Inside the tip of a fibre-connector cleaner, a sprung head presses a rocking pad, with tape over it, on a ferrule. Design the head.

Datum: the pad's face at rest, x forward, z along the fibre row.
- Nozzle: throat from x −13.4 to −4, 3.06×6.2 at the front and widening 0.6° a side rearward. Behind it lies a slot 1.5×7.2, whose end at x −13.4 must stop the head at rest.
- Tape, 4.4×0.1, runs along both broad sides.
- Pad: 3.4 long, 2.6 wide at its rear end. It rocks about z at x −2.8 in a 1.2 bore with a 0.88 opening rearward, and must stop at 11° each way.
- Spring: 2 across, 0.35 wire, seated at x −19, 13 long at rest; 3.7 to 6.3 N. A peg 5.4 long faces the head inside it. Travel must end at 2.2 mm.

One per tool, 200,000 a year.

The head slides dry in a narrow throat, so it is acetal, precision moulded in halves that part at y 0.

Its section is 2.9 × 6.04 mm at the front, which leaves 0.08 mm a side, and it grows rearward with the throat's draft. Each broad side has a lane 4.5 mm wide for the tape. The web between them is 2.4 mm thick.

Two wings, 1.2 mm thick and 6.9 mm across, stop against the slot's end at x −13.4. They overlap it by about 0.25 mm a side, so the spring's 3.7 N gives 6 MPa.

At the front a 1.1 mm knuckle on a 0.6 mm neck carries the pad. It can't pull out through the 0.88 mm opening. The head's front face lies 0.25 mm behind the pad, just where the pad's corner arrives at 11°.

The rear peg grips the spring's end coils at its root. It is 5.4 mm long, so the two pegs meet after 13 − 10.8 = 2.2 mm.

The part in CadQuery (millimetres):

```python
"""Head. Slides in the throat, with a lane for the tape on each side; its front stops the pad's rocking. The pad's face is at x = 0."""

from math import radians, sin, tan
import cadquery as cq

DRAFT = 0.6
TAPE_W = 4.4
STEM_T = 2.4
TIP = 201.7
THROAT_X = 188.5
THROAT = (3.06, 6.2)
FACE, HEAD_L, HEAD_TRAVEL, LANE, WING = TIP + 0.2, 19, 2.2, TAPE_W + 0.1, (1.2, 6.9)
RAILS = (THROAT[0] - 0.16, THROAT[1] - 0.16)
PAD_L = 3.4
HEEL_W = 2.6
KNUCKLE, KNUCKLE_D, KNUCKLE_NECK, ROCK = 2.8, 1.1, 0.6, 11  # so far behind the face, the tape's pull and its drag on the ferrule balance
HEAD_SPRING_D = 2
HEAD_WIRE = 0.35
HEAD_SPRING_L = 13
PEG_L = (HEAD_SPRING_L - HEAD_TRAVEL) / 2


def block(x, y, z):
    """A box between two x, two y and two z."""
    size = [abs(v[1] - v[0]) for v in (x, y, z)]
    return cq.Workplane("XY").box(*size).translate((sum(x) / 2, sum(y) / 2, sum(z) / 2))


def both(size):
    return -size / 2, size / 2


def peg():
    """Its root grips the head spring's end coils; the two pegs meet at the end of the head's travel."""
    r = HEAD_SPRING_D / 2 - HEAD_WIRE
    return (
        cq.Workplane("XZ")
        .polyline([(0, 0), (r + 0.04, 0), (r - 0.12, PEG_L), (0, PEG_L)])
        .close()
        .revolve(360, (0, 0), (0, 1))
    )


front = -PAD_L - HEEL_W / 2 * sin(radians(ROCK))
length = HEAD_L + front
spread = 2 * length * tan(radians(DRAFT))
head = (
    cq.Workplane("YZ", origin=(front, 0, 0))
    .rect(*RAILS)
    .workplane(offset=-length)
    .rect(RAILS[0] + spread, RAILS[1] + spread)
    .loft(ruled=True)
)
for way in (1, -1):
    head = head.cut(block((-HEAD_L, front), (way * STEM_T / 2, way * STEM_T), both(LANE)))
head = head.union(block((-HEAD_L, THROAT_X - FACE), both(WING[0]), both(WING[1])))
knuckle = (
    cq.Workplane("XY")
    .center(-KNUCKLE, 0)
    .circle(KNUCKLE_D / 2)
    .extrude(TAPE_W / 2, both=True)
    .union(block((-2 * KNUCKLE, -KNUCKLE), both(KNUCKLE_NECK), both(TAPE_W)))
)
head = head.union(knuckle)
head = head.union(peg().rotate((0, 0, 0), (0, 1, 0), -90).translate((-HEAD_L, 0, 0)))

result = head
```
